The aft end of an oil-filled thruster pod needs a closure that also carries the shaft; six are made a year, for seawater down to 3,000 m. From the aft end of the pod's 76 mm tube: the bore is 70.6 mm for the first 10 mm inward and 70.05 mm beyond, with three countersunk M3 holes 5 mm in; the motor's windings begin 23 mm in; two ball bearings, 28 mm across and 8 mm wide each, begin 16 mm in and run aft. The 12 mm shaft goes on to a propeller hub, 30 mm across, that begins 45 mm aft of the tube. The oil stands 0.26 bar over the sea and must stay in, and the bearings push aft with 68 N at the motor's rated torque of 1.25 N m, and with 190 N for a few seconds at its peak of 3.5 N m.

Bearings, shaft seal and spigot must share one axis, so all their seats are turned in one chucking, from 6061 bar. The outside cone follows, then anodising and paint.

The spigot reaches 20 mm into the tube and stops 3 mm short of the windings. Its O-ring of 2.5 mm cord has 2.125 mm between groove and bore, a squeeze of 15%.

The bearings sit in a 28.01 mm seat against a shoulder, which takes the astern thrust. Behind them a 22 mm seat holds a standard 12 × 22 × 7 mm shaft seal. It can be that simple because the oil carries the depth's pressure.

At peak torque, thrust and oil push the piece out with 190 + 100 = 290 N, or 97 N on each of three M3 screws. Outside, an arc leads from 76 mm down to 32 mm, close to the hub's size, and ends 2 mm ahead of it.

CAD program (FreeCAD, mm):

```python
"""Pod tail. Z runs aft along the pod from the centre of its nose; the tube's aft end is at z = 138."""

import math
import FreeCAD as App
import Part
from FreeCAD import Vector

POD_R, POD_TUBE, POD_END = 38, (4, 138), 181
POD_MOUTH_R = 35.3
POD_PLUG_R = 34.98
POD_SCREWS_Z = (9, 133)
POD_SCREWS = (30, 150, 270)
POD_SEAL_W = 3.3
POD_SEAL_R = 32.9
POD_SEALS_Z = (28.5, 120.5)
AFT_BEARINGS_Z = (122, 130)
BEARING_W = 8
SHAFT_SEAL_Z = 178
HUB_R = 15
PITCH = {3: 0.5, 4: 0.7, 5: 0.8, 6: 1, 8: 1.25, 10: 1.5, 12: 1.75}


def sin(degrees):
    return math.sin(math.radians(degrees))


def cos(degrees):
    return math.cos(math.radians(degrees))


def polar(radius, degrees):
    return radius * cos(degrees), radius * sin(degrees)


def tapped(at, along, thread, depth):
    """A thread of that depth; the drill goes three pitches further."""
    pitch = PITCH[thread]
    d = round(thread - pitch + 0.01, 1)
    thread_hole = Part.makeCylinder(thread / 2, depth + 0.5, at - along * 0.5, along)
    return thread_hole.fuse(Part.makeCylinder(d / 2, depth + 3 * pitch, at, along))


def arc_middle(a, b, radius):
    """The middle of the arc from a to b; a positive radius bulges to the right."""
    dx, dy, chord = b[0] - a[0], b[1] - a[1], math.dist(a[:2], b[:2])
    rise = math.copysign(abs(radius) - math.sqrt(max(radius ** 2 - chord ** 2 / 4, 0)), radius) / chord
    return (a[0] + b[0]) / 2 + dy * rise, (a[1] + b[1]) / 2 - dx * rise


def turned(outside, inside):
    """A round piece. Both lists run along Z as (radius, z); outside ends with an arc, as (radius, z, R)."""
    start, end = outside[-2], outside[-1]
    middle = arc_middle(start, end, end[2])
    corners = [end[:2], *reversed(inside), *outside[:-1]]
    lines = Part.makePolygon([Vector(x, 0, z) for x, z in corners])
    arc = Part.Arc(*[Vector(p[0], 0, p[1]) for p in (start, middle, end)])
    section = Part.Face(Part.Wire(lines.Edges + [arc.toShape()]))
    return section.revolve(Vector(0, 0, 0), Vector(0, 0, 1), 360)


def groove(radius, z, width):
    """The ring to cut for an outside groove, given the radius of its floor."""
    at = Vector(0, 0, z)
    return Part.makeCylinder(radius + 6, width, at).cut(Part.makeCylinder(radius, width, at))


def pod_screw_holes(z):
    return [tapped(Vector(*polar(POD_MOUTH_R - 0.05, a), z), Vector(*polar(-1, a), 0), 3, 6.5) for a in POD_SCREWS]


POD_TAIL_OUTSIDE = [(POD_PLUG_R - 0.5, 118), (POD_PLUG_R, 119), (POD_PLUG_R, 128.5), (POD_MOUTH_R - 0.05, 129), (POD_MOUTH_R - 0.05, POD_TUBE[1]),
                    (POD_R, POD_TUBE[1]), (POD_R, POD_TUBE[1] + 2), (HUB_R + 1, POD_END, 90)]
POD_TAIL_INSIDE = [(14.5, 118), (14.005, 118.5), (14.005, AFT_BEARINGS_Z[1] + BEARING_W + 0.1), (11.6, AFT_BEARINGS_Z[1] + BEARING_W + 0.1),  # seat of two 6001 bearings
                   (11.6, SHAFT_SEAL_Z - 10), (11, SHAFT_SEAL_Z - 8), (11, SHAFT_SEAL_Z), (7, SHAFT_SEAL_Z), (7, POD_END)]  # seat of the shaft seal

tail = turned(POD_TAIL_OUTSIDE, POD_TAIL_INSIDE)
tail = tail.cut(groove(POD_SEAL_R, POD_SEALS_Z[1], POD_SEAL_W))
tail = tail.cut(pod_screw_holes(POD_SCREWS_Z[1]))

result = tail.removeSplitter()
Part.show(result)
```
